The middle crank of a circuit breaker is driven by a cam through a roller. The roller's pin has a second job: as the breaker comes fully open, it lifts a lock-out lever.

Distances run forward from the crank's rear face.
- Two cheeks, at 0 to 6 and 20 to 26 mm, have 10 mm holes.
- Between them the roller turns on needles without an inner ring, which run straight on a 10 mm pin.
- The lock-out lever lies at 36.1 to 41.1 mm. Its tail is shaped for a round lifter of 8 mm, and a light spring of a few newtons holds it down.
- A fixed plate begins at 43 mm.
- The pin is fitted from behind and must not creep out.
- The cam presses the roller with about 4.2 kN (208 N m on a 49 mm lever).
- Life is 10,000 operations, greased, down to -40 °C. Build rate: 600 a year.

One pin does both jobs because the lever's tail lies in line with it, just in front of the crank. An 8 mm tip reaches to 41 mm, across almost all of the lever's thickness, and stays 2 mm short of the plate.

The needles run on the pin itself, so its surface must be as hard as a bearing ring while its core stays tough. That calls for 16MnCr5, turned, case-hardened, and ground on the race and on the tip. Taken as a point load in mid-span, the cam's force bends it with 4,200 x 20 / 4 / 97.6 = 215 MPa.

A 14 mm head stops it at the rear cheek. Nothing in front of the head is thicker than the race, so it goes in tip first through cheeks and needles. A groove of 8 mm diameter just beyond the front cheek takes a clip. Head, groove and tip are turned in one set-up.

The part in FreeCAD (millimetres):

```python
"""Long roller pin. Its tip lifts the lock-out lever as the breaker comes fully open.

z = 0 is the crank's rear face, and forward is -z. CHEEK_IN, CHEEK_OUT and LIFTER_Y count from the crank's middle, 13 in front of that face.
"""

import FreeCAD as App
import Part
from FreeCAD import Vector

GROUND = 0.02  # play of a ground shaft in needles
PIN_D = 10
PLATE_T = 6
CHEEK_IN = 7
CHEEK_OUT = CHEEK_IN + PLATE_T
LIFTER_D = 8
LIFTER_Y = -28


def steps(start, *lengths, edge=0.5):
    """The half section of a shaft from z = start, each length as (diameter, z of its end), with both ends chamfered."""
    corners, z = [], start
    for d, end in lengths:
        corners += [(d / 2, z), (d / 2, end)]
        z = end
    first, last = corners[0][0], corners[-1][0]
    way = 1 if z > start else -1
    corners = [(first - edge, start), (first, start + way * edge), *corners[1:-1], (last, z - way * edge), (last - edge, z)]
    corners = [(0, start), *corners, (0, z), (0, start)]
    return Part.Face(Part.makePolygon([Vector(r, 0, h) for r, h in corners]))


def headed_pin(d, grip, head, groove, clip, *tip):
    """Its head lies above z = 0, as a screw's; the groove takes a DIN 6799 clip."""
    section = steps(2.5, (head, 0), (d, -grip - 0.1), (groove, -grip - clip - 0.15), (d, -grip - clip - 2), *tip)
    return section.revolve(Vector(0, 0, 0), Vector(0, 0, 1), 360)


result = headed_pin(PIN_D - GROUND, 2 * CHEEK_OUT, 14, 8, 1, (LIFTER_D, LIFTER_Y - CHEEK_OUT))
Part.show(result)
```
